- Guides the sliding steel tube of a height-adjustable table where it leaves the fixed column.
- Datum: underside of the column's cap, on the tube's axis.
- Cap: aluminium plate, nominally 8 mm thick but up to 8.56 mm with its coat, with an uncoated 74 mm bore.
- Tube: 64.8 mm diameter, chromed, sliding 220 mm by hand. Play on the diameter: below 0.3 mm.
- Side load: up to 810 N at the cap.
- During assembly this part alone must keep the tube upright.
- Above: a flange comes down to 37 mm over the datum, and 25 mm must stay free for fingers.
- Below: free for 306 mm, in a column 89 mm wide inside.
- It must go in from above and stay in without screws.
- Dry rooms; 300 a year.

Acetal slides well on chrome and is springy enough to snap into place. At 300 a year it is turned, with no mould.

The bore is 65 mm, which gives 0.2 mm of play as made and a little less once the bush is pressed into the cap. The bush is 134.5 mm long, about two tube diameters, so the tube stands upright with no other guide. Most of that length is a 73 mm skirt hidden in the column.

An 82 mm rim, 1.5 mm thick, rests on the cap and leaves 27.5 mm below the flange. Under the cap, a barb of 74.6 mm holds the bush down; a 10 mm taper leads it through the bore. The groove between rim and barb is 8.6 mm long, so the barb springs out even behind an 8.56 mm plate. The seat is 74.05 mm, a light press in the bore.

On the 8 mm seat, 810 N gives 810/(65 x 8) = 1.6 MPa.

The part in OpenSCAD (millimetres):

```openscad
// Guide bush. Tight in the cap, between its rim and a barb; its long skirt keeps the tube upright during assembly.

$fn = 192;

EDGE = 0.5;
CAP_T = 8;
NECK_D = 82;
NECK_H = 1.5;
BUSH_BORE = 65;
BUSH_SEAT = 74;
BUSH_FIT = 0.05;
BARB = 0.3;
BARB_L = 12;
BARB_LAND = 2;
BARB_PLAY = 0.6;  // the barb clears the thickest plate with its coat
BUSH_L = 125;     // under the cap; the tube runs in two diameters of bush
BUSH_SKIRT = 73;

seat = BUSH_SEAT + BUSH_FIT;
barb = BUSH_SEAT + 2 * BARB;
top = CAP_T + NECK_H;

// Revolves a half section, given as [diameter, z], about Z.
module turned(corners) {
    rotate_extrude()
        polygon([for (c = corners) [c[0] / 2, c[1]]]);
}

module bush() {
    turned([
        [BUSH_BORE, -BUSH_L + EDGE],
        [BUSH_BORE + 2 * EDGE, -BUSH_L],
        [BUSH_SKIRT, -BUSH_L],
        [BUSH_SKIRT, -BARB_L],
        [barb, -BARB_LAND],
        [barb, -BARB_PLAY],
        [seat, -BARB_PLAY],
        [seat, CAP_T],
        [NECK_D, CAP_T],
        [NECK_D, top - EDGE],
        [NECK_D - 2 * EDGE, top],
        [BUSH_BORE + 2 * EDGE, top],
        [BUSH_BORE, top - EDGE]
    ]);
}

bush();
```
